A servo reads its output angle with a potentiometer. Its shaft must turn exactly with the output gear, though the two axes may lie up to 0.2 mm apart. This part links them.

- Pocket in the gear, open downward: a 7.4 mm circle cut by two flats 4.7 apart, 1.5 deep.
- Below the pocket: a ring with a 5 mm bore, which keeps the part in.
- Potentiometer shaft: 3 mm across with two flats 1.6 ±0.02 apart. It enters from below, with its flats at right angles to the pocket's, and runs right through.
- Torque: only the friction of the potentiometer.
- Motion: ±90°, reversing all the time. Lost motion here becomes an error in the output's angle.
- No side load may reach the potentiometer.
- 60,000 a year.

Two parallel axes that don't quite meet need a link that slides both ways. The plate slides along the pocket's flats, and the shaft slides across them in the plate's slot. Each has 0.2 mm to either side.

Sliding calls for play, but play would show up as lost angle. So the plate itself is loose, 4.6 mm wide with a slot of 1.7, and small round ribs take up the gaps. Each stands out by 0.05 mm: four outside touch the pocket's flats, and four inside the shaft's.

They touch without a squeeze, since a squeeze would make a press fit and not a slide. Flattened by 0.05 mm, a rib would bear on at least 0.39 x 0.8 mm. At acetal's yield stress of some 65 MPa that is 20 N, so with a friction of 0.2 the four outside would hold the plate with about 16 N, and the potentiometer's shaft would take that as side load. So `PLATE_BITE` is 0, and the steel is corrected on trial shots until plate and shaft just slide.

The slot must let the thickest shaft slide, so with the thinnest it loses some angle. Flats held to ±0.02 can cost up to 1.3° each way (0.04 mm over ribs 1.8 mm apart). The potentiometer's maker is therefore asked for ±0.01, which still leaves up to 0.6°. Play in the pocket counts for less: each 0.01 mm, over ribs 4 mm apart, adds 0.14°.

Acetal suits this: it slides well on nylon and hardly swells in damp air. The plate is 1.4 mm thick, which leaves 0.1 mm of float in the pocket.

The ribs start 0.3 mm above the underside, and the slot's lower edge is chamfered, so the shaft finds its way in. The plate goes into the pocket top first, and outside ribs that ended square there would catch on its edge. So over the top 0.3 mm they slope back into the plate's flats, and the plate starts with 0.05 mm to spare on each side. The mould parts where the slopes begin, which leaves no undercut. At 7 mm long, the plate can't fall through the ring.

The model, in CadQuery:

```python
"""Drive plate."""

import cadquery as cq

LEAD_IN = 0.3
SEAT_PLAY = 0.1  # on the diameter or width
CRUSH_R = 0.4
PLATE_L, PLATE_W, PLATE_T, PLATE_FLOAT, PLATE_RIB_X, SLOT_RIB_Y, PLATE_BITE = 7, 4.6, 1.4, 0.2, 2, 0.9, 0  # no bite: the ribs only touch, so that the plate slides
POT_SHAFT_D = 3
POT_FLATS = 1.6


def flatted_disc(radius, length, width):
    disc = cq.Workplane("XY").circle(radius).extrude(PLATE_T)
    return disc.intersect(cq.Workplane("XY").rect(length, width).extrude(PLATE_T))


slot = flatted_disc(POT_SHAFT_D / 2 + PLATE_FLOAT, POT_FLATS + SEAT_PLAY, PLATE_W)
plate = (
    flatted_disc(PLATE_L / 2, 2 * PLATE_L, PLATE_W)
    .cut(slot)
    .faces("<Z")
    .edges(cq.selectors.BoxSelector((-1, -2, -0.1), (1, 2, 0.1)))
    .chamfer(0.2)
)

slot_ribs = (
    cq.Workplane("XY", origin=(0, 0, LEAD_IN))
    .rarray(POT_FLATS + 2 * (CRUSH_R - PLATE_BITE), 2 * SLOT_RIB_Y, 2, 2)
    .circle(CRUSH_R)
    .extrude(PLATE_T - LEAD_IN)
)

# The outside ribs slope back at the top, which enters the pocket first
rib = (
    cq.Workplane("XZ")
    .polyline([
        (0, LEAD_IN),
        (CRUSH_R, LEAD_IN),
        (CRUSH_R, PLATE_T - LEAD_IN),
        (CRUSH_R - SEAT_PLAY, PLATE_T),
        (0, PLATE_T),
    ])
    .close()
    .revolve(360, (0, 0, 0), (0, 1, 0))
)
outside_ribs = (
    cq.Workplane("XY")
    .rarray(2 * PLATE_RIB_X, PLATE_W + SEAT_PLAY - 2 * (CRUSH_R - PLATE_BITE), 2, 2)
    .eachpoint(lambda loc: rib.val().moved(loc))
)

result = plate.union(slot_ribs).union(outside_ribs)
```
